This shell frames the screen of a pocket pet, senses touch through its face and takes half of a 50 N pull on the hanger. Measured from the case's middle (x right, y up, z forward from the seam), it meets a 38.0 x 38.8 mm back shell with R2.8 corners and a lip 0.96 thick and 1.6 high; 1.6 mm screws at x ±15, y ±15.4, from behind; a main board between z -2.6 and -1.6; a 27.2 square display board centred at y 1, its front at z 3.1, with 2.0 holes on 23.2 centres and, in the middle of its lower edge, a notch 14.4 wide and 2.0 deep for an 11.0 wide flex; a 27.4 x 15.2 x 1.0 lens centred at y 3.2, its back at z 5.3, over a lit area of 21.7 x 10.9; a USB-C socket at the left, y -5, z 0; a 1.1 wire foot at y 17.2, reaching z 3.75; and a foil tab at y -13 to -16.4, z 2.1. It must survive 1 m drops; 20,000 a year.

Touch through the face rules out metal, and drops call for a tough plastic, so it is PC-ABS. At 20,000 a year it is injection moulded. The USB opening and the anchor's well break at the seam, so they need no slides. The corners of the bezel's hollow have a radius of 2.5 mm, which clears the two upper case bosses by 0.1 mm; at 1.5 mm the bosses would overhang the hollow by 0.28 mm and trap the core. So a two-plate mould without slides will do.

The face is 1.5 mm thick and the side wall 2.0 mm at the seam, where a rebate takes the lip with 0.1 mm of play. A hollow bezel in two steps makes room for lens and display. Its window is 23.5 x 12.6 mm, about 0.9 mm beyond the lit area on each side, and opens to 24.9 x 14.2 so that the edge does not shade the picture.

Two 1.8 mm pegs locate the display and two bosses take its screws. The four case bosses are 3.6 mm across and run 1.2 mm past the board's back, so they guide it in. Ribs stop the board and back the foil tab. Draft is 3° outside for the grain and 1° on the main inner walls.

The model, in FreeCAD:

```python
"""Front shell."""

import math
import FreeCAD as App
import Part
from FreeCAD import Vector

CASE_W, CASE_H, CASE_R = 38.0, 38.8, 2.8
FRONT_DEPTH = 5.8
FRONT_EDGE_R = 2.0
DRAFT, INNER_DRAFT = 3.0, 1.0  # on the grain, and inside, where ribs and bosses take half
BEZEL_Y = 1.0
LOWER_STEP, LOWER_STEP_R, LOWER_STEP_RISE, LOWER_STEP_EDGE = (31.3, 30.8), 3.2, 1.1, 0.4
UPPER_STEP, UPPER_STEP_R, UPPER_STEP_RISE, UPPER_STEP_EDGE = (29.8, 29.3), 2.6, 0.9, 0.5
STEP_BLEND = 0.25
FACE_Z = FRONT_DEPTH + LOWER_STEP_RISE + UPPER_STEP_RISE
WINDOW, WINDOW_MOUTH, WINDOW_Y, WINDOW_R = (23.5, 12.6), (24.9, 14.2), 3.2, 0.2
WINDOW_LAND = 0.5
WALL, SIDE_WALL, INSIDE_R, RIB = 1.5, 2.0, 0.5, 0.9
FRONT_FLOOR = FRONT_DEPTH - WALL
BEZEL_FLOOR = FACE_Z - WALL
BEZEL_POCKET, BEZEL_POCKET_R, BEZEL_POCKET_EDGE = (28.2, 27.9), 2.5, 0.35  # its corners clear the upper case bosses, which would else trap the core
LIP, LIP_HEIGHT, LIP_PLAY, LIP_DRAFT = 0.96, 1.6, 0.1, 1.5
REBATE_Z = LIP_HEIGHT + 0.2
SCREW_X, SCREW_Y = 15.0, 15.4
BOSS_D = 3.6
PILOT_D = 1.3
LEAD_IN, SUNK = 0.3, 0.3  # chamfers that guide assembly; how far ribs and bosses reach into the wall that they stand on
BOSS_TIE, BOARD_RIB_REACH = 1.2, 4.0  # from a screw's axis, along the side wall
USB_OPENING = (9.6, 3.8)
LENS, LENS_T, LENS_PLAY, LENS_STOP = (27.4, 15.2), 1.0, 0.15, 1.5
LENS_STOP_X_TOP, LENS_STOP_X_BOTTOM = 7.0, 11.0
LENS_Z = BEZEL_FLOOR - LENS_T
GASKET_T = 1.0
GASKET_SQUEEZE = 0.32
DISPLAY_BOARD = 27.2
DISPLAY_BOARD_T = 1.0
DISPLAY_HOLE_PITCH = 23.2
GLASS_T = 1.5
FLEX_W = 11.0
FLEX_NOTCH = (14.4, 2.0)
DISPLAY_PAD_T = 0.1
PEG_D, PEG_PROUD = 1.8, 0.4
DISPLAY_SCREW_LENGTH, DISPLAY_BOSS_D, PILOT_SPARE = 4.0, 3.2, 0.55
GLASS_Z = LENS_Z - GASKET_T * (1 - GASKET_SQUEEZE)
DISPLAY_FRONT = GLASS_Z - GLASS_T
DISPLAY_BACK = DISPLAY_FRONT - DISPLAY_BOARD_T
BOARD_T = 1.0
BOARD_FRONT = -1.6
BOARD_BACK = BOARD_FRONT - BOARD_T
BOSS_Z = BOARD_BACK - 1.2  # where the bosses of the two shells meet: the board is on them before its contacts touch
USB_AT = (-15.2, -5.0)  # low in the left wall, so that the pet stands while it charges; its mouth is near enough to the outside for a plug to seat
CONTACT_Z = DISPLAY_BACK - DISPLAY_PAD_T  # where the main board's spring contacts press on the display's pads and the foil tab
ELECTRODE_T = 0.1
TAB_LEG_Y = -12.7
TAB_END_Y = -16.4
TAB_BEND_R = 0.4
TAB_RIB_X = 1.0
ANCHOR_WIRE = 1.1
ANCHOR_R = 1.75
ANCHOR_Z = -1.8
ANCHOR_FOOT_Y = 17.2
ANCHOR_HOLE_D, ANCHOR_WELL_W, ANCHOR_RAMP, ANCHOR_BLOCK_W, ANCHOR_BLOCK_Y = 1.15, 1.3, 0.7, 3.2, 15.8
SCREW_SPOTS = [(sx * SCREW_X, sy * SCREW_Y) for sx in (-1, 1) for sy in (-1, 1)]
DISPLAY_HOLES = [(sx * DISPLAY_HOLE_PITCH / 2, BEZEL_Y + sy * DISPLAY_HOLE_PITCH / 2) for sx in (-1, 1) for sy in (-1, 1)]
PEG_SPOTS, DISPLAY_SCREW_SPOTS = DISPLAY_HOLES[::3], DISPLAY_HOLES[1:3]  # on the two diagonals


def lean(height, angle=DRAFT):
    return abs(height) * math.tan(math.radians(angle))


def rounded(size, corner, y, z, inset=0.0):
    """A rounded rectangle about (0, y) at level z, drawn in by inset."""
    r = corner - inset
    dx, dy = size[0] / 2 - corner, size[1] / 2 - corner
    arcs = [
        Part.makeCircle(r, Vector(sx * dx, y + sy * dy, z), Vector(0, 0, 1), start, start + 90)
        for sx, sy, start in ((1, 1, 0), (-1, 1, 90), (-1, -1, 180), (1, -1, 270))
    ]
    edges = []
    for arc, following in zip(arcs, arcs[1:] + arcs[:1]):
        edges += [arc, Part.makeLine(arc.Vertexes[-1].Point, following.Vertexes[0].Point)]
    return Part.Wire(edges)


def slot(a, b, r, normal):
    """A round-ended outline about the line from a to b, square to normal."""
    along = (b - a).normalize() * r
    side = normal.cross(along)
    return Part.Wire([
        Part.makeLine(a - side, b - side),
        Part.Arc(b - side, b + along, b + side).toShape(),
        Part.makeLine(b + side, a + side),
        Part.Arc(a + side, a - along, a - side).toShape(),
    ])


def edges_at(shape, z):
    return [e for e in shape.Edges if abs(e.CenterOfMass.z - z) < 1e-4]


def outline(z, inset=0.0):
    """The case's outline at a level, drawn in by inset."""
    return rounded((CASE_W, CASE_H), CASE_R, 0, z, inset)


def tub(depth, inset, edge_r, taper):
    """A drafted block from the seam to depth, with a round far edge: a shell's outside, or the room in it."""
    block = Part.makeLoft([outline(0, inset), outline(depth, inset + lean(depth, taper))], True, True)
    return block.makeFillet(edge_r, edges_at(block, depth))


def rib(x0, x1, y0, y1, floor, top, ramp=0.0):
    """A drafted rib of that plan at its free end, hanging from floor; a ramp eases that end on the side at y0."""
    sections = []
    for z, grown in ((floor, lean(top - floor, INNER_DRAFT / 2)), (top, 0)):
        left, right = min(x0, x1) - grown, max(x0, x1) + grown
        low, high = min(y0, y1) - grown, max(y0, y1) + grown
        corners = [Vector(left, low, z), Vector(right, low, z), Vector(right, high, z), Vector(left, high, z)]
        sections.append(Part.makePolygon(corners + corners[:1]))
    blade = Part.makeLoft(sections, True, True)
    if ramp:
        x, step = min(x0, x1) - 1, math.copysign(ramp, y1 - y0)
        corners = [Vector(x, y0 + 2 * step, top - ramp), Vector(x, y0 - step, top + 2 * ramp), Vector(x, y0 - step, top - ramp)]
        wedge = Part.Face(Part.makePolygon(corners + corners[:1])).extrude(Vector(abs(x1 - x0) + 2, 0, 0))
        blade = blade.cut(wedge)
    return blade


def pin(at, d, floor, top, tip=0.0):
    """A drafted boss or core pin, d across at its free end, which is chamfered by tip."""
    height = top - floor
    post = Part.makeCone(d / 2 + lean(height, INNER_DRAFT / 2), d / 2, abs(height), Vector(*at, floor), Vector(0, 0, math.copysign(1, height)))
    if tip:
        post = post.makeChamfer(tip, edges_at(post, top))
    return post


def lead_in(at, d, z):
    """The chamfer at the mouth of a hole that runs up from z."""
    return Part.makeCone(d / 2 + LEAD_IN, d / 2 - 0.5 * LEAD_IN, 1.5 * LEAD_IN, Vector(*at, z))


def anchor_well():
    """The blind well for the anchor's legs, walled off from the inside; its ends slope to the holes for the feet."""
    legs, over_foot = 2 * ANCHOR_R + ANCHOR_WELL_W, ANCHOR_FOOT_Y + ANCHOR_WIRE / 2
    heels = legs + 2 * ANCHOR_RAMP
    sections = []
    for y, length in ((ANCHOR_FOOT_Y - ANCHOR_WELL_W / 2, heels), (over_foot, heels), (over_foot + ANCHOR_RAMP, legs), (CASE_H / 2 + 1, legs)):
        half = (length - ANCHOR_WELL_W) / 2
        sections.append(slot(Vector(0, y, ANCHOR_Z - half), Vector(0, y, ANCHOR_Z + half), ANCHOR_WELL_W / 2, Vector(0, 1, 0)))
    return Part.makeLoft(sections, True, True)


def front_skin():
    """The front shell's outside: body, the two steps of the bezel, and the chamfered window."""
    skin = tub(FRONT_DEPTH, 0, FRONT_EDGE_R, DRAFT)
    z = FRONT_DEPTH
    for size, corner, rise, edge in ((LOWER_STEP, LOWER_STEP_R, LOWER_STEP_RISE, LOWER_STEP_EDGE), (UPPER_STEP, UPPER_STEP_R, UPPER_STEP_RISE, UPPER_STEP_EDGE)):
        step = Part.makeLoft([rounded(size, corner, BEZEL_Y, z), rounded(size, corner, BEZEL_Y, z + rise, lean(rise))], True, True)
        skin = skin.fuse(step)
        skin = skin.makeFillet(edge, edges_at(skin, z + rise))
        ledge = [f for f in skin.Faces if isinstance(f.Surface, Part.Plane) and abs(f.CenterOfMass.z - z) < 1e-4][0]
        foot = min(ledge.Wires, key=lambda wire: wire.Length)
        skin = skin.makeFillet(STEP_BLEND, foot.Edges)
        z += rise
    land = [side + 2 * lean(WINDOW_LAND) for side in WINDOW]
    window = Part.makeLoft([
        rounded(size, WINDOW_R, WINDOW_Y, z)
        for z, size in ((BEZEL_FLOOR, WINDOW), (BEZEL_FLOOR + WINDOW_LAND, land), (FACE_Z, WINDOW_MOUTH))
    ], True, True)
    return skin.cut(window)


inner_x, inner_y = CASE_W / 2 - SIDE_WALL, CASE_H / 2 - SIDE_WALL
shell = front_skin()
shell = shell.cut(tub(FRONT_FLOOR, SIDE_WALL, INSIDE_R, INNER_DRAFT))

# The bezel is hollow, and takes the lens and the display's glass
pocket = Part.makeLoft([
    rounded(BEZEL_POCKET, BEZEL_POCKET_R, BEZEL_Y, FRONT_FLOOR),
    rounded(BEZEL_POCKET, BEZEL_POCKET_R, BEZEL_Y, BEZEL_FLOOR, lean(BEZEL_FLOOR - FRONT_FLOOR, INNER_DRAFT)),
], True, True)
pocket = pocket.makeFillet(BEZEL_POCKET_EDGE, edges_at(pocket, BEZEL_FLOOR))
shell = shell.cut(pocket)

# Screw bosses, tied into the corners; they guide the board down to their ribs
for x, y in SCREW_SPOTS:
    sx, sy = math.copysign(1, x), math.copysign(1, y)
    shell = shell.fuse(rib(x - sx * BOSS_TIE, sx * (inner_x + 0.1), y - sy * BOSS_TIE, sy * (inner_y + 0.1), FRONT_FLOOR + SUNK, REBATE_Z))
    shell = shell.fuse(pin((x, y), BOSS_D, FRONT_FLOOR + SUNK, BOSS_Z, tip=LEAD_IN))
    shell = shell.fuse(rib(x - RIB / 2, x + RIB / 2, y, y - sy * BOARD_RIB_REACH, FRONT_FLOOR + SUNK, BOARD_FRONT))

# Rebate for the back shell's lip
rebate_inset = SIDE_WALL - LIP - LIP_PLAY
rebate = Part.makeLoft([outline(0, rebate_inset), outline(REBATE_Z, rebate_inset + lean(REBATE_Z, LIP_DRAFT))], True, True)
rebate = rebate.cut(Part.Face(outline(0, SIDE_WALL + 0.1)).extrude(Vector(0, 0, REBATE_Z)))
shell = shell.cut(rebate)

# Block with the front end of the anchor's well
shell = shell.fuse(rib(-ANCHOR_BLOCK_W / 2, ANCHOR_BLOCK_W / 2, inner_y, inner_y + LIP + 0.2, REBATE_Z + SUNK, 0))
shell = shell.fuse(rib(-ANCHOR_BLOCK_W / 2, ANCHOR_BLOCK_W / 2, ANCHOR_BLOCK_Y, inner_y + 0.2, FRONT_FLOOR + SUNK, 0))
shell = shell.cut(pin((0, ANCHOR_FOOT_Y), ANCHOR_HOLE_D, 0, FRONT_FLOOR))
shell = shell.cut(anchor_well())
shell = shell.cut(lead_in((0, ANCHOR_FOOT_Y), ANCHOR_WELL_W, 0))

# Stops above and below the lens
for side, reach in ((1, LENS_STOP_X_TOP), (-1, LENS_STOP_X_BOTTOM)):
    y = WINDOW_Y + side * (LENS[1] / 2 + LENS_PLAY)
    for x in (-reach, reach):
        shell = shell.fuse(rib(x - RIB / 2, x + RIB / 2, y, y + side * LENS_STOP, BEZEL_FLOOR + SUNK, LENS_Z, LEAD_IN))

# Two pegs locate the display and two screws hold it, each at a seat that runs to the bezel's wall
for x, y in DISPLAY_HOLES:
    shell = shell.fuse(rib(x, math.copysign(BEZEL_POCKET[0] / 2 + 0.2, x), y - RIB / 2, y + RIB / 2, BEZEL_FLOOR + SUNK, DISPLAY_FRONT))
for at in PEG_SPOTS:
    shell = shell.fuse(pin(at, PEG_D, BEZEL_FLOOR + SUNK, DISPLAY_BACK - PEG_PROUD, tip=LEAD_IN))
for at in DISPLAY_SCREW_SPOTS:
    shell = shell.fuse(pin(at, DISPLAY_BOSS_D, BEZEL_FLOOR + SUNK, DISPLAY_FRONT))
    shell = shell.cut(pin(at, PILOT_D - 0.05, DISPLAY_FRONT, DISPLAY_BACK + DISPLAY_SCREW_LENGTH + PILOT_SPARE))
    shell = shell.cut(lead_in(at, PILOT_D, DISPLAY_FRONT))

# A key in the display's notch lets it in one way up only
key_x, key_y = (FLEX_W + FLEX_NOTCH[0]) / 4, BEZEL_Y - DISPLAY_BOARD / 2
shell = shell.fuse(rib(key_x - RIB / 2, key_x + RIB / 2, key_y - 0.6, key_y + 0.7, BEZEL_FLOOR + SUNK, DISPLAY_BACK))

# Ribs under the electrode's tab
for x in (-TAB_RIB_X, TAB_RIB_X):
    shell = shell.fuse(rib(x - RIB / 2, x + RIB / 2, TAB_LEG_Y - 2 * TAB_BEND_R, TAB_END_Y, FRONT_FLOOR + SUNK, CONTACT_Z + ELECTRODE_T))

for at in SCREW_SPOTS:
    shell = shell.cut(pin(at, PILOT_D - 0.05, BOSS_Z, FRONT_FLOOR))
    shell = shell.cut(lead_in(at, PILOT_D, BOSS_Z))

# A round-ended opening through the side wall
usb_x, usb_half = -CASE_W / 2 - 1, (USB_OPENING[0] - USB_OPENING[1]) / 2
usb = slot(Vector(usb_x, USB_AT[1] - usb_half, 0), Vector(usb_x, USB_AT[1] + usb_half, 0), USB_OPENING[1] / 2, Vector(1, 0, 0))
shell = shell.cut(Part.Face(usb).extrude(Vector(1 + SIDE_WALL + 0.4, 0, 0)))

result = shell.removeSplitter()
Part.show(result)
```
